Each finger of an air-driven glove has a quarter-turn valve, and this is its fixed half. Four a set makes 120,000 a year.

Datum: where the plug's axis (z) crosses the air passage (x). The plug carries a silicone sleeve, 4.4 mm long, centred on the passage; it is 6.34 mm in diameter when free and seals at 6 mm. Two lugs on the plug, each 35° wide, turn between z = 5.2 and 7 mm, where the handle's hub begins. Its two snap legs hook at z = -8.2 mm. Each leg has a rib of 1.4 mm diameter, which should click at both ends of a 90° turn. To the rear is a distributor with a 6.2 mm socket, from x = 7.5 to 13 mm, where its open gallery begins. To the front comes silicone tube, 3 mm bore and 5 mm outside. Valves stand 18.3 mm apart. Air: 70 kPa either way. A clumsy user may push the handle's end, 8.7 mm off the axis, with 20 N.

The push decides the rear port. With the handle's end 16.2 mm from the distributor's face, the port sees 324 N mm. A plain hose barb would let the valve wobble, so the port is a 7 mm shank with a 6.2 mm tang, glued 5.5 mm deep. Its bending stress is 324 / 23.3 = 14 MPa, which ABS carries.

The barrel is 9.6 mm in diameter and runs from z = -8 to 5 mm, so the legs hook just below it. Its bore is 6 mm at the passage and tapers by 0.022 mm per mm, which lets the mould pin draw and the plug enter from the wide end. A lead-in at the top spares the sleeve.

Two stops on the rim, each 55° wide, leave 180 - 55 - 35 = 90° for the lugs. Four grooves at the foot, 90° apart, take the ribs at both stops. The front port is a barb with a 4.35 mm ridge for the 3 mm tube. The air passage widens from about 1.5 mm at the barrel's bore to 1.7 mm at the ports' ends.

CAD program (build123d, mm):

```python
"""Valve body."""

from build123d import *

STEM_D = 5
BARREL_D, BARREL_TOP, BARREL_LOW, STOP_H, STOP_ARC = 9.6, 5, -8, 1.8, 55
PLUG_D = 6
PLUG_TAPER = 0.022
SEAL_WALL = 1
SEAL_SQUEEZE = 0.2
WAIST_D = PLUG_D - 2 * (SEAL_WALL - SEAL_SQUEEZE)
DETENT_D, DETENT_RISE, DETENT_LEN = 1.4, 0.2, 1.2  # a rib on each leg, and how far it stands into its groove in the barrel
SHANK_D = 7
TANG_D = 6.2
PORT_SHOULDER, PORT_END, PORT_BORE = 7.5, 13.5, 1.6
TUBE = (5, 3)
BARB_STRETCH = 0.9
BARB_STEP = 0.2
UPRIGHT = Plane.ZX


def turned(profile, plane=Plane.XY):
    """The solid of a profile of (x, diameter), turned about the plane's x."""
    with BuildPart(mode=Mode.PRIVATE) as part:
        with BuildSketch(plane):
            Polygon(*[(x, d / 2) for x, d in profile], align=None)
        revolve(axis=Axis(plane.origin, plane.x_dir))
    return part.part


def barb(start, end, bore):
    """Profile of a hose barb for tube of that bore."""
    step, neck = 1 if end > start else -1, bore + BARB_STRETCH + 0.05
    return [(start, neck), (end - 2.7 * step, neck), (end - 2.5 * step, neck + 2 * BARB_STEP), (end, bore + 0.5)]


def seat_d(z):
    return PLUG_D + PLUG_TAPER * z


def plug_seat():
    """The barrel's bore, with a lead-in for the seal."""
    mouth, top = seat_d(BARREL_TOP) + 0.6, BARREL_TOP + STOP_H
    return turned([(BARREL_LOW, 0), *[(z, seat_d(z)) for z in (BARREL_LOW, BARREL_TOP - 0.8)], (BARREL_TOP, mouth), (top, mouth + 0.1), (top, 0)], UPRIGHT)


def sectors(start, end):
    """Two opposite sectors of the barrel's rim, between these angles."""
    with BuildSketch(mode=Mode.PRIVATE) as sketch:
        Circle(BARREL_D / 2 - 0.2)
        Circle(WAIST_D / 2 + 0.5, mode=Mode.SUBTRACT)
        with PolarLocations(0, 2):
            Polygon((0, 0), *[Vector(BARREL_D, 0).rotate(Axis.Z, angle) for angle in (end, (end + start + 180) / 2, start + 180)], align=None, mode=Mode.SUBTRACT)
    return sketch.sketch


def port_bore(length, d=PORT_BORE):
    return turned([(0, 0), (0, d - 0.2), (length, d + 0.06), (length, 0)])


def detents(count, play):
    """The ribs on the plug's legs, or with play their grooves at the barrel's foot."""
    with BuildPart(mode=Mode.PRIVATE) as part:
        with BuildSketch(Plane.XY.offset(BARREL_LOW - 0.3)), PolarLocations((seat_d(BARREL_LOW) - DETENT_D) / 2 + DETENT_RISE, count, 90):
            Circle(DETENT_D / 2 + play)
        extrude(amount=DETENT_LEN + 0.3 + 6 * play)
    return part.part


def barbed_port():
    return [(0, STEM_D), (PORT_SHOULDER, STEM_D), *barb(PORT_SHOULDER, PORT_END, TUBE[1])]


rear = [(0, SHANK_D), (PORT_SHOULDER, SHANK_D), (PORT_SHOULDER, TANG_D), (PORT_END - 0.5, TANG_D - 0.1), (PORT_END, TANG_D - 0.9)]

with BuildPart() as part:
    for end in (BARREL_TOP, BARREL_LOW):
        with BuildSketch():
            Circle(BARREL_D / 2)
        extrude(amount=abs(end), dir=(0, 0, end), taper=1)
    extrude(Plane.XY.offset(BARREL_TOP) * sectors(180 - STOP_ARC, 180), STOP_H)  # the stops
    add(turned([(0, 0), *rear, (PORT_END, 0)]))
    add(turned([(0, 0), *barbed_port(), (PORT_END, 0)]), rotation=(0, 0, 180))
    add([plug_seat(), detents(4, 0.05)], mode=Mode.SUBTRACT)
    with PolarLocations(0, 2):
        add(port_bore(PORT_END), mode=Mode.SUBTRACT)

result = part.part
```
